Helium at up to 7 bar must pass from a supply port through a valve, a pressure sensor and a flow sensor to an outlet, inside a flat manifold whose lower half this part forms; a 1 mm port plate is brazed on top. From the manifold's centre the supply port lies at (50, 24) mm and the outlet at (-50, 24), and at height 10 the valve's ports are at x 38 and 26, the pressure sensor's at 0 and -12 and the flow sensor's at -30 and -42. M3 screws pass through at x -36, -6, 22 and 42 on the centre line, a steel carrier, 120 x 80 mm and 1.5 thick, lies flat against the manifold's back and stands on the warm deck below, which shouldn't heat the gas; two go into each instrument, 2,000 a year.

Four separate passages in one plate replace a nest of small tubes and their joints. The plate is 316 like its cover, so that both grow alike in the brazing furnace, and 2 mm thick; it is laser cut to 110 x 60 mm, and then the channels are milled.

Each channel is 2.4 mm wide and 0.5 deep, so a 2 mm cutter follows it easily and 1.5 mm of floor remains. At 7 bar the 1 mm cover over such a width sees about 0.7 x 2.4² / 2 = 2 MPa. The channels run at height 10, in line with the ports, and turn up only at the ends to supply and outlet. Over 7 mm of solid metal then lies between them and the screw holes for the braze to seal.

Below the screws a row of four slots, 18 x 4 mm each, leaves only 38 of the 110 mm as a path for heat that climbs the plate from the deck. The slots alone don't keep the gas cool, though: a steel carrier against the plate's whole back leads the heat past them. Width by thickness by conductivity is 120 x 1.5 x 50 = 9000 for such a carrier, against 38 x 3 x 15 = 1700 for plate and cover between the slots. The carrier's designer is therefore asked for a PC-ABS moulding of the same outline, 3 mm thick, which at 120 x 3 x 0.2 = 72 passes under a hundredth of the steel's heat. The 4 mm steel clamp bar under the screws' heads spreads their pull over the plastic, and the screws are M3 x 16, to reach 16 - 4 - 3 - 3 = 6 mm into valve and sensors. The model below reckons with this carrier; the plate's own shape doesn't depend on it, as the screw holes go right through.

The model, in CadQuery:

```python
"""Channel plate."""

import cadquery as cq


def about(middle, size):
    return (middle - size / 2, middle + size / 2)


CLEAR = {2: 2.4, 2.5: 2.9, 2.9: 3.4, 3: 3.4, 3.5: 4, 4: 4.5, 5: 5.5, 6: 6.6}
MANIFOLD, MANIFOLD_T = (110, 60), (2, 1)
GAS_SENSORS, GAS_VALVE = (-36, -6), 32
GAS_PORTS = [(50, 24), (-50, 24)]
GAS_CHANNELS = [(GAS_PORTS[0], (50, 10), (38, 10)), ((26, 10), (0, 10)), ((-12, 10), (-30, 10)), ((-42, 10), (-50, 10), GAS_PORTS[1])]  # supply, valve, pressure, flow, outlet
MANIFOLD_SCREWS = [(x, 0) for x in (*GAS_SENSORS, *about(GAS_VALVE, 20))]


def block(xs, ys, zs, r):
    """A block between these levels, with its upright edges rounded."""
    return (
        cq.Workplane("XY", origin=(xs[0], ys[0], zs[0]))
        .box(xs[1] - xs[0], ys[1] - ys[0], zs[1] - zs[0], centered=False)
        .edges("|Z")
        .fillet(r)
    )


plate = block(*(about(0, size) for size in MANIFOLD), (0, MANIFOLD_T[0]), r=3)

# slots that hold back heat
for x in (-36, -12, 12, 36):
    plate = plate.cut(block(about(x, 18), about(-20, 4), (-1, MANIFOLD_T[0] + 1), r=1.9))

# Holes for the screws
plate = plate.cut(
    cq.Workplane("XY", origin=(0, 0, -1))
    .pushPoints(MANIFOLD_SCREWS)
    .circle(CLEAR[3] / 2)
    .extrude(MANIFOLD_T[0] + 2)
)

for channel in GAS_CHANNELS:
    for start, end in zip(channel, channel[1:]):
        xs, ys = ((min(ends) - 1.2, max(ends) + 1.2) for ends in zip(start, end))
        plate = plate.cut(block(xs, ys, (MANIFOLD_T[0] - 0.5, MANIFOLD_T[0]), r=1.1))

result = plate
```
